Design the link between the shoulder and elbow of a robot arm, 400 a year. The datum is the end face of the shoulder reducer's output, which has a 105 mm spigot, six M12 threads on an 80 mm circle and an 8 mm dowel.
The elbow reducer's output is parallel to it, 595 mm along and 13 mm lower, with an 80 mm spigot, six M10 on 58 mm and an 8 mm dowel. The shoulder drives with up to 1,029 N m. In a crash, a buffer on the turret stops the link with 23 kN at 123 mm from the shoulder axis, 22 mm below the datum and 19° off the link's line. At the elbow, two lugs of the next link strike 32 × 32 mm buffers with M6 studs, 93 mm from that axis and 25 mm below the datum, with 12 kN.
A 25 mm conduit and a 12 mm hose bundle run along the link and leave at the elbow, where the bundle slides as the joint bends. A bent strap spans the conduit on each hub, with two M4 screws: 90 mm apart at the shoulder axis, and 54 mm apart 30 mm short of the elbow's.
Each reducer's grease leaves by a port in the middle of its output, within a 12 × 2 mm O-ring, and the link closes it with an M10 × 1 plug. To set each joint's zero, a 6 mm pin enters the link from below, 123 mm from the shoulder axis and 98 mm from the elbow's.

The crash is this link's worst load: 23 kN × 0.123 m = 2.8 kN m. A hollow beam resists that and also hides the conduit, so it is a cored sand casting. Ductile iron is stiff and survives the blow.

The outline runs from 180 mm across at the shoulder to 136 mm at the elbow, with a 103 mm waist. With 6.5 mm walls the waist has a section modulus of about 50 cm³, so it sees at most some 57 MPa.

Keyhole openings over both hubs admit hex key and conduit. The wall ends and lip at the elbow are rounded to 4 and 3 mm, because the hose bundle rubs there. Each output spigot enters 4 mm, and 15 mm of iron lies under the screw heads.

One lug reaches down from the shoulder hub to the turret's buffers. A wedge behind the elbow carries the two small buffers on its flanks, with solid metal behind it. Both reducer seats are finished in one set-up to keep them parallel.

The part in CadQuery (millimetres):

```python
"""Upper arm.

x runs from the shoulder's axis (J2) to the elbow's (J3), and z along J2. The datum, the end face of the shoulder
reducer's output, lies at z = 89; lower is toward -z.
"""

import math
import cadquery as cq

UP, DOWN = 1, -1  # the side of its plane from which a feature is cut
PITCH = {3: 0.5, 4: 0.7, 5: 0.8, 6: 1.0, 8: 1.25, 10: 1.5, 12: 1.75, 16: 2.0}  # ISO coarse threads
CLEAR = {3: 3.4, 4: 4.5, 5: 5.5, 6: 6.6, 8: 9, 10: 11, 12: 13.5, 16: 18}  # clearance holes
SINK = {3: 6, 4: 8, 5: 10, 6: 11, 10: 17.5, 12: 20}  # counterbores
POINT = math.tan(math.radians(20))  # a 140 degree drill's point, per mm of radius
LEAD_IN = 0.5  # chamfer at the mouth of each seat
STOCK = 3  # machining stock on castings
MASTER_PIN = 6


class Holes:
    """Like holes in one face. kind: through, blind, tapped, tapped through or reamed."""

    def __init__(self, plane, side, spots, d, depth, kind="through", sink=(0, 0), fine=0, lead=0):
        self.plane, self.side, self.spots = plane, side, spots
        self.d, self.depth, self.kind = d, depth, kind
        self.sink = sink  # counterbore: diameter, depth
        self.fine = fine  # pitch of a fine thread
        self.lead = lead  # chamfer at the mouth

    @property
    def pitch(self):
        return self.fine or PITCH[self.d]

    @property
    def core(self):
        return round(self.d - self.pitch, 1)

    @property
    def drilled(self):
        return self.depth + {"tapped": 2 * self.pitch if "tapped" in self.kind else 0, "reamed": 1}.get(self.kind, 0)


class Seat:
    """A stepped bore: (diameter, depth from the face) for each step, widest first."""

    def __init__(self, plane, side, steps, spot=(0, 0)):
        self.plane, self.side, self.steps, self.spot = plane, side, steps, spot


class Flat:
    """A machined face: all that stands over it within size (a diameter, or length, width and corner) is cut away."""

    def __init__(self, plane, side, size, spot=(0, 0), over=12):
        self.plane, self.side, self.size, self.spot, self.over = plane, side, size, spot, over


def polar(radius, angle):
    return radius * math.cos(math.radians(angle)), radius * math.sin(math.radians(angle))


def circle(pcd, count, start=0):
    return [polar(pcd / 2, start + k * 360 / count) for k in range(count)]


def at_x(x):
    return cq.Location(cq.Plane((x, 0, 0), (0, 1, 0), (1, 0, 0)))


def at_z(z):
    return cq.Location((0, 0, z))


def about_x(angle):
    return cq.Location((0, 0, 0), (1, 0, 0), angle)


def about_z(angle):
    return cq.Location((0, 0, 0), (0, 0, 1), angle)


def placed(body, location):
    return cq.Workplane(obj=body.val().moved(location))


def mouth(feature, spot):
    """Where a feature starts; z points out of the metal."""
    return feature.plane * cq.Location((*spot, 0)) * about_x(0 if feature.side == UP else 180)


def turned(*outline):
    """A body of revolution about z from (radius, height) points."""
    return cq.Workplane("XZ").polyline(outline).close().revolve(360, (0, 0, 0), (0, 1, 0))


def drafted(outline, *levels):
    """A prism with draft: outline(inset) is its section at each (height, inset)."""
    return cq.Workplane(obj=cq.Solid.makeLoft([outline(inset).moved(at_z(z)) for z, inset in levels], True))


def rounded(points, radius):
    """A polygon with all its corners rounded."""
    wire = cq.Workplane().polyline(points).close().val()
    return wire.fillet2D(radius, wire.Vertices())


def panel(length, width, corner, centre=(0, 0)):
    """A rounded rectangle, as an outline for drafted()."""

    def outline(inset):
        x, y = length / 2 - inset, width / 2 - inset
        corners = [(-x, -y), (x, -y), (x, y), (-x, y)]
        return rounded([(centre[0] + i, centre[1] + j) for i, j in corners], max(corner - inset, 1))

    return outline


def drill(body, *patterns):
    for holes in patterns:
        r, (sink, sunk) = holes.d / 2, holes.sink
        top = [(0, 6), (sink / 2, 6), (sink / 2, -sunk), (r, -sunk)] if sink else [(0, 0.5), (r, 0.5)]
        if holes.lead:
            top = [(0, 0.5), (r + holes.lead + 0.5, 0.5), (r, -holes.lead)]
        if holes.kind == "tapped":
            core = holes.core / 2
            foot = [(r, -holes.depth), (core, -holes.depth), (core, -holes.drilled), (0, -holes.drilled - core * POINT)]
        elif holes.kind in ("blind", "reamed"):
            foot = [(r, -holes.drilled), (0, -holes.drilled - r * POINT)]
        else:
            foot = [(r, -holes.depth - 0.5), (0, -holes.depth - 0.5)]
        tool = turned(*top, *foot)
        for spot in holes.spots:
            body = body.cut(placed(tool, mouth(holes, spot)))
    return body


def bore(body, *seats):
    for seat in seats:
        outline, z = [(0, 1), (seat.steps[0][0] / 2 + LEAD_IN, 1)], 0
        for d, depth in seat.steps:
            outline += [(d / 2 + LEAD_IN, z), (d / 2, z - LEAD_IN), (d / 2, -depth)]
            z = -depth
        body = body.cut(placed(turned(*outline, (0, z)), mouth(seat, seat.spot)))
    return body


def face_off(body, *flats):
    for flat in flats:
        if len(flat.size) > 1:
            length, width, corner = flat.size
            area = cq.Workplane().box(length, width, flat.over, centered=(True, True, False)).edges("|Z").fillet(corner)
        else:
            area = cq.Workplane().circle(flat.size[0] / 2).extrude(flat.over)
        body = body.cut(placed(area, mouth(flat, flat.spot)))
    return body


UPPER_ARM_LENGTH = 595  # J2 to J3


class Cycloid:
    """A cycloidal reducer with its own main bearings. The case's flange seats on z = 0, the output looks to +z."""

    def __init__(self, output_z, output_d, output_pcd):
        self.output_z, self.output_d, self.output_pcd = output_z, output_d, output_pcd


J2_UNIT = Cycloid(output_z=44, output_d=105, output_pcd=80)
J3_UNIT = Cycloid(output_z=28, output_d=80, output_pcd=58)
OUTPUT_SCREWS = 6
OUTPUT_PILOT = 4
DOWEL = 8
O_RING = 2
GROOVE_DEPTH = 1.6
PORT_RING = 12
PORT_RECESS = PORT_RING + 2 * O_RING


def output_spots(unit):
    return circle(unit.output_pcd, OUTPUT_SCREWS)


def dowel_spot(unit):
    return [polar(unit.output_pcd / 2, 30)]


class Buffer:
    """A polyurethane buffer, bonded to a plate with a stud. It is squeezed endwise, with no metal in its way."""

    def __init__(self, d, height, thread, stud):
        self.d, self.height, self.thread, self.stud = d, height, thread, stud


J3_BUFFER = Buffer(32, 32, 6, 10)
LUG_STOCK = 1.5
PLUG_D = 10
DRAFT = 0.019  # a little over one degree
RING_FACE = 45
J2_STOP_R, J2_STOP_Z, J2_LUG_ANGLE = 123, 67, -19  # a lug of the upper arm meets a buffer on one of two anvils
J2_LUG = (100, 139)
J2_LUG_HALF = 11
SHOULDER_R, ELBOW_R, WAIST_R = 90, 68, 1600  # the outline: two hubs, and the arc that joins them
ARM_PARTING, ARM_DRAFT, ARM_WALL = 108, 0.05, 6.5
ARM_OUTER = [(-110, 156), (180, 170), (690, 133)]  # arcs of the outer and the inner face
ARM_INNER = [(-110, 88), (200, 95), (690, 73)]
ARM_EDGE = 13
SCOOP_X, SCOOP_WIDTHS, SCOOP_FLOOR = (138, 485), (52, 12), 158
DISH_Z, DISH_R = 138, (68, 104)  # the elbow hub's face lies lower than the arm's
J2_ARM_FACE = RING_FACE + J2_UNIT.output_z - OUTPUT_PILOT
J3_FACE = 48  # where the J3 reducer seats on the elbow housing
J3_ARM_FACE = J3_FACE + J3_UNIT.output_z - OUTPUT_PILOT
SHOULDER_FLOOR, ELBOW_FLOOR = 112, 102
SHOULDER_RECESS, SHOULDER_LOBE = 63, (58, 29)  # radius; the lobe's place and radius
ELBOW_RECESS, ELBOW_LOBE = 51, (52, 25)
RECESS_WALL_END, RECESS_LIP = 4, 3  # radii where the air loom slides into the elbow's recess: at both ends of its wall, and under its lip
ELBOW_END = cq.Location((UPPER_ARM_LENGTH, 0, 0))
J2_LUG_Z = RING_FACE + 1
J3_STOP_R, J3_STOP_Z, J3_STOP_ANGLE, J3_STOP_TOP = 93, 64, 169, 100
J3_LUG, J3_WEDGE, J3_WEDGE_ANGLE, J3_WEDGE_Z = (30, 24), (87, 117), 34, 48  # a lug along the radius and across; the wedge's ends, half angle and tip
J3_FLANK = J3_LUG[1] / 2 + J3_BUFFER.height  # from the middle of the lug that it meets
J3_FLANKS = [
    ELBOW_END * about_z(J3_STOP_ANGLE + way * J3_WEDGE_ANGLE) * cq.Location((J3_STOP_R, -way * J3_FLANK, J3_STOP_Z)) * about_x(-90 * way)
    for way in (-1, 1)
]
J3_MASTER_R = 98


def at_elbow(z):
    return cq.Location((UPPER_ARM_LENGTH, 0, z))


ARM_FLATS = {
    "shoulder": Flat(at_z(J2_ARM_FACE), DOWN, (176,)),
    "elbow": Flat(at_elbow(J3_ARM_FACE), DOWN, (140,)),
    "shoulder floor": Flat(at_z(SHOULDER_FLOOR), UP, (120,)),
    "elbow floor": Flat(at_elbow(ELBOW_FLOOR), UP, (98,)),
    **{f"buffer {k}": Flat(face, UP, (J3_BUFFER.d + 14, J3_BUFFER.d + 2, 1), over=2 * STOCK) for k, face in enumerate(J3_FLANKS)},
    "gate": Flat(at_x(1.5 - SHOULDER_R), DOWN, (40, 70, 2), (0, ARM_PARTING)),  # where the melt came in
}
ARM_SEATS = {
    name: Seat(face, DOWN, [(unit.output_d, OUTPUT_PILOT), (PORT_RECESS, OUTPUT_PILOT + GROOVE_DEPTH)])
    for name, face, unit in (("shoulder", at_z(J2_ARM_FACE), J2_UNIT), ("elbow", at_elbow(J3_ARM_FACE), J3_UNIT))
}
J2_ARM_HOLES = Holes(at_z(SHOULDER_FLOOR), UP, output_spots(J2_UNIT), CLEAR[12], SHOULDER_FLOOR - J2_ARM_FACE, sink=(SINK[12], 8))
J3_ARM_HOLES = Holes(at_elbow(ELBOW_FLOOR), UP, output_spots(J3_UNIT), CLEAR[10], ELBOW_FLOOR - J3_ARM_FACE, sink=(SINK[10], 11))
DOWEL_SLIP = DOWEL + 0.1  # the pin is tight in the reducer and only clocks the arm
J2_ARM_DOWEL = Holes(at_z(J2_ARM_FACE + OUTPUT_PILOT), DOWN, dowel_spot(J2_UNIT), DOWEL_SLIP, SHOULDER_FLOOR - J2_ARM_FACE - OUTPUT_PILOT, lead=LEAD_IN)
J3_ARM_DOWEL = Holes(at_elbow(J3_ARM_FACE + OUTPUT_PILOT), DOWN, dowel_spot(J3_UNIT), DOWEL_SLIP, ELBOW_FLOOR - J3_ARM_FACE - OUTPUT_PILOT, lead=LEAD_IN)
J2_OUTLET = Holes(at_z(SHOULDER_FLOOR), UP, [(0, 0)], PLUG_D, SHOULDER_FLOOR - J2_ARM_FACE - OUTPUT_PILOT, "tapped through", fine=1)
J3_OUTLET = Holes(at_elbow(ELBOW_FLOOR), UP, [(0, 0)], PLUG_D, ELBOW_FLOOR - J3_ARM_FACE - OUTPUT_PILOT, "tapped through", fine=1)
ARM_MASTERS = [
    Holes(at_z(J2_LUG_Z), DOWN, [polar(J2_STOP_R, J2_LUG_ANGLE)], MASTER_PIN, 7, "reamed", lead=LEAD_IN),
    Holes(at_elbow(J3_WEDGE_Z), DOWN, [polar(J3_MASTER_R, J3_STOP_ANGLE)], MASTER_PIN, 7, "reamed", lead=LEAD_IN),
]
J3_BUFFER_THREADS = [Holes(face, UP, [(0, 0)], J3_BUFFER.thread, J3_BUFFER.stud + 1, "tapped") for face in J3_FLANKS]
RIM_THREAD = Holes(at_elbow(DISH_Z), UP, [(57, -11)], 4, 10, "tapped")  # for a cover over the hub


class Bridge:
    """A bent strap over the conduit, on the floor of a hub."""

    def __init__(self, floor, length):
        self.floor, self.length = floor, length

    @property
    def spots(self):
        return [(0, way * (self.length / 2 - 5)) for way in (-1, 1)]


SHOULDER_BRIDGE = Bridge(at_z(SHOULDER_FLOOR), 100)
ELBOW_BRIDGE = Bridge(ELBOW_END * cq.Location((-30, 0, ELBOW_FLOOR)), 64)
BRIDGE_THREADS = [Holes(bridge.floor, UP, bridge.spots, 4, 11, "tapped") for bridge in (SHOULDER_BRIDGE, ELBOW_BRIDGE)]


def arm_outline(inset):
    first, second = WAIST_R + SHOULDER_R, WAIST_R + ELBOW_R
    x = (first**2 - second**2 + UPPER_ARM_LENGTH**2) / (2 * UPPER_ARM_LENGTH)
    centre, elbow = cq.Vector(x, math.sqrt(first**2 - x**2), 0), cq.Vector(UPPER_ARM_LENGTH, 0, 0)
    p, q = centre.normalized() * (SHOULDER_R - inset), elbow + (centre - elbow).normalized() * (ELBOW_R - inset)
    waist = centre.y - WAIST_R - inset
    return (
        cq.Workplane()
        .moveTo(p.x, -p.y)
        .threePointArc((x, -waist), (q.x, -q.y))
        .threePointArc((UPPER_ARM_LENGTH + ELBOW_R - inset, 0), (q.x, q.y))
        .threePointArc((x, waist), (p.x, p.y))
        .threePointArc((inset - SHOULDER_R, 0), (p.x, -p.y))
        .close()
        .val()
    )


def arm_beam(wall):
    """The crowned, waisted beam; with wall, the room in it."""
    outer = [(x, z - wall) for x, z in ARM_OUTER]
    inner = [(x, z + wall) for x, z in ARM_INNER]
    crown = (
        cq.Workplane("XZ")
        .moveTo(*outer[0])
        .threePointArc(outer[1], outer[2])
        .lineTo(*inner[2])
        .threePointArc(inner[1], inner[0])
        .close()
        .extrude(2 * SHOULDER_R, both=True)
    )
    return (
        drafted(arm_outline, *[(z, wall + ARM_DRAFT * abs(z - ARM_PARTING)) for z in (60, ARM_PARTING, 180)])
        .intersect(crown)
        .edges()
        .filter(lambda edge: edge.BoundingBox().zmin > ARM_PARTING + 5)
        .fillet(ARM_EDGE - wall)
        .edges()
        .filter(lambda edge: edge.BoundingBox().zmax < ARM_PARTING - 2)
        .fillet(7 - wall / 2)
    )


def arm_hollows(wall):
    """The scoop in the outer face and the dish round the elbow."""

    def scoop(inset):
        (x0, x1), (w0, w1) = SCOOP_X, SCOOP_WIDTHS
        corners = [(x0, -w0 / 2), (x1, -w1 / 2), (x1, w1 / 2), (x0, w0 / 2)]
        return cq.Workplane().polyline(corners).close().offset2D(-inset).val()

    dish = (
        turned((0, DISH_Z - wall), (DISH_R[0] + wall / 2, DISH_Z - wall), (DISH_R[1] + wall / 2, DISH_Z + 26 - wall), (0, DISH_Z + 26))
        .faces("<Z")
        .edges()
        .fillet(12)
    )
    return drafted(
        scoop, (SCOOP_FLOOR - wall, -1 - wall / 2), (SCOOP_FLOOR + 3 - wall, -6 - wall), (SCOOP_FLOOR + 16, -15 - 1.5 * wall)
    ).union(placed(dish, ELBOW_END))


def wedge(ends, angle, back, corner):
    """Two flanks at that angle to x, each set back from the line through the origin, as an outline for drafted()."""
    turn = math.radians(angle)

    def outline(inset):
        flank = [(x, x * math.tan(turn) - (back + inset) / math.cos(turn)) for x in (ends[0] + inset, ends[1] - inset)]
        return rounded([(x, -y) for x, y in flank] + flank[::-1], corner - inset)

    return outline


def arm_skin():
    shoulder = turned((0, J2_ARM_FACE - STOCK), (74, J2_ARM_FACE - STOCK), (80, 100), (0, 100))
    elbow = turned((0, J3_ARM_FACE - STOCK), (56, J3_ARM_FACE - STOCK), (61, 90), (0, 90))
    lug = drafted(wedge(J2_LUG, J2_LUG_HALF, 0, 3), *[(z, DRAFT * (J2_STOP_Z - z)) for z in (J2_LUG_Z, ARM_PARTING)])
    tie = drafted(panel(50, 36, 6, (J2_LUG[0] - 12, 0)), (J2_ARM_FACE + 2, 0), (98, -1))  # ties the lug to the hub's flange
    stop = drafted(wedge(J3_WEDGE, J3_WEDGE_ANGLE, J3_FLANK - LUG_STOCK, 1.5), *[(z, DRAFT * (J3_STOP_Z - z)) for z in (J3_WEDGE_Z, 89)])
    return (
        arm_beam(0)
        .cut(arm_hollows(0))
        .union(shoulder)
        .union(placed(elbow, ELBOW_END))
        .union(placed(lug, about_z(J2_LUG_ANGLE)))
        .union(placed(tie, about_z(J2_LUG_ANGLE)))
        .union(placed(stop, ELBOW_END * about_z(J3_STOP_ANGLE)))
    )


def keyhole(radius, lobe, way):
    """The opening over a hub: round, with a lobe toward the middle of the arm."""
    place, end = lobe
    blend = 45 if way > 0 else 200
    x = ((radius + blend) ** 2 - (end + blend) ** 2 + place**2) / (2 * place)
    centre, middle = cq.Vector(x, math.sqrt((radius + blend) ** 2 - x**2), 0), cq.Vector(place, 0, 0)
    p, q = centre.normalized() * radius, middle + (centre - middle).normalized() * end
    return (
        cq.Workplane()
        .moveTo(way * p.x, p.y)
        .threePointArc((-way * radius, 0), (way * p.x, -p.y))
        .tangentArcPoint((way * q.x, -q.y), relative=False)
        .threePointArc((way * (place + end), 0), (way * q.x, q.y))
        .tangentArcPoint((way * p.x, p.y), relative=False)
        .close()
    )


def arm_openings(top):
    shoulder = keyhole(SHOULDER_RECESS, SHOULDER_LOBE, 1).extrude(top - SHOULDER_FLOOR - STOCK)
    elbow = keyhole(ELBOW_RECESS, ELBOW_LOBE, -1).extrude(top - ELBOW_FLOOR - STOCK)
    return placed(shoulder, at_z(SHOULDER_FLOOR + STOCK)).union(placed(elbow, at_elbow(ELBOW_FLOOR + STOCK)))


def arm_elbow_hub():
    """The flange at the elbow and the wall round its recess, which is open toward the middle of the arm."""
    hub = turned((0, 60), (88, 60), (66, ELBOW_FLOOR - 2), (64, 170), (0, 170))
    return (
        placed(hub, ELBOW_END)
        .cut(arm_openings(180))
        .edges()
        .filter(lambda edge: edge.BoundingBox().zmin < DISH_Z < edge.BoundingBox().zmax)
        .filter(lambda edge: edge.Center().x < UPPER_ARM_LENGTH - ELBOW_LOBE[0])
        .fillet(RECESS_WALL_END)
    )


def arm_room():
    flange = turned((0, 80), (104, 80), (70, SHOULDER_FLOOR + STOCK), (0, SHOULDER_FLOOR + STOCK))  # the shoulder's flange
    lug_back = turned((0, 90), (40, 90), (30, ARM_PARTING - 1), (0, ARM_PARTING - 1))  # backs the lug
    wedge_back = turned((0, 80), (32, 80), (22, J3_STOP_TOP), (0, J3_STOP_TOP))  # backs the wedge
    lip = cq.selectors.BoxSelector(
        (UPPER_ARM_LENGTH - sum(ELBOW_LOBE) - 1, -ELBOW_RECESS - 1, DISH_Z - ARM_WALL - 1),
        (UPPER_ARM_LENGTH + ELBOW_RECESS + 1, ELBOW_RECESS + 1, DISH_Z),
        boundingbox=True,
    )
    return (
        arm_beam(ARM_WALL)
        .cut(arm_hollows(ARM_WALL))
        .cut(flange)
        .union(arm_openings(180))
        .edges(lip)
        .fillet(RECESS_LIP)
        .cut(arm_elbow_hub())
        .cut(placed(lug_back, about_z(J2_LUG_ANGLE) * cq.Location((J2_STOP_R - 8, 0, 0))))
        .cut(placed(wedge_back, ELBOW_END * cq.Location((*polar(J3_MASTER_R, J3_STOP_ANGLE), 0))))
    )


def arm_casting():
    return arm_skin().cut(arm_room())


def make_upper_arm():
    arm = face_off(arm_casting(), *ARM_FLATS.values())
    arm = bore(arm, *ARM_SEATS.values())
    return drill(arm, J2_ARM_HOLES, J3_ARM_HOLES, J2_ARM_DOWEL, J3_ARM_DOWEL, J2_OUTLET, J3_OUTLET, *ARM_MASTERS, *J3_BUFFER_THREADS, RIM_THREAD, *BRIDGE_THREADS)


result = make_upper_arm()
```
